The temperature sensor of a turning waffle head has a 1 mm steel capillary, and its spare length is coiled round the tail of the hollow shaft: 14 turns of 24 mm mean radius, about 20 mm long, which must share a half turn of twist at every bake. This part turns with the shaft (19.8 mm in diameter, flats 16 mm apart) and keeps the coil away from the mains leads that leave the shaft's end. Measured backwards from the stop disc it sits against, a circlip of 25 mm outside diameter holds it 1 mm away, the shaft ends at 5.5 mm, the coil lies between 10 and 30 mm, and a panel closes the space at 47 mm. 3,000 a year.

The coil must stay loose, because 14 turns become 14.5 when the shaft twists it. Its mean radius then shrinks to 24 × 14/14.5 = 23.2 mm. I therefore keep the support inside that: four arms whose outer corners lie 21.4 mm from the axis, against 22.7 mm for the inside of the tightened coil.

The part is a cross cut by laser from 1 mm stainless 430, with its arms folded back. The sheet's thickness fills the space in front of the circlip. Each arm is 12 mm wide and 33 mm long, so it reaches past the last turn and still ends 14 mm short of the panel.

The middle has the shaft's flatted shape, 16.2 mm across, and turns with it. Between the arms there is room to fit the circlip with pliers, and the leads run out through the middle without touching the coil.

The part in CadQuery (millimetres):

```python
"""Coil cage. Turns with the shaft; its four arms carry the capillary's coil, and keep it off the leads."""

import cadquery as cq

SHEET = 1
BEND = 2 * SHEET                            # room that a bend takes
SHAFT_D = 20
FLATS = 16
CAGE_R, CAGE_W, CAGE_L = 20.5, 12, 33


def flange(r, width, height, t=SHEET):
    """A square flange with its bend, standing on +x; r is the distance to its outside."""
    return (
        cq.Workplane("XZ")
        .moveTo(r - 2 * t, 0)
        .radiusArc((r, 2 * t), -2 * t)
        .lineTo(r, height)
        .lineTo(r - t, height)
        .lineTo(r - t, 2 * t)
        .radiusArc((r - 2 * t, t), t)
        .close()
        .extrude(width / 2, both=True)
    )


def keyed_hole():
    return (
        cq.Workplane("XY")
        .circle(SHAFT_D / 2)
        .extrude(SHEET)
        .intersect(cq.Workplane("XY").rect(FLATS + 0.2, SHAFT_D + 1).extrude(SHEET))
    )


arm = cq.Workplane("XY").rect(2 * (CAGE_R - BEND), CAGE_W).extrude(SHEET)

result = (
    cq.Workplane("XY")
    .circle(SHAFT_D / 2 + 4)
    .extrude(SHEET)
    .union(arm)
    .union(arm.rotate((0, 0, 0), (0, 0, 1), 90))
    .cut(keyed_hole())
)
for angle in (0, 90, 180, 270):
    result = result.union(
        flange(CAGE_R, CAGE_W, CAGE_L).rotate((0, 0, 0), (0, 0, 1), angle)
    )
```
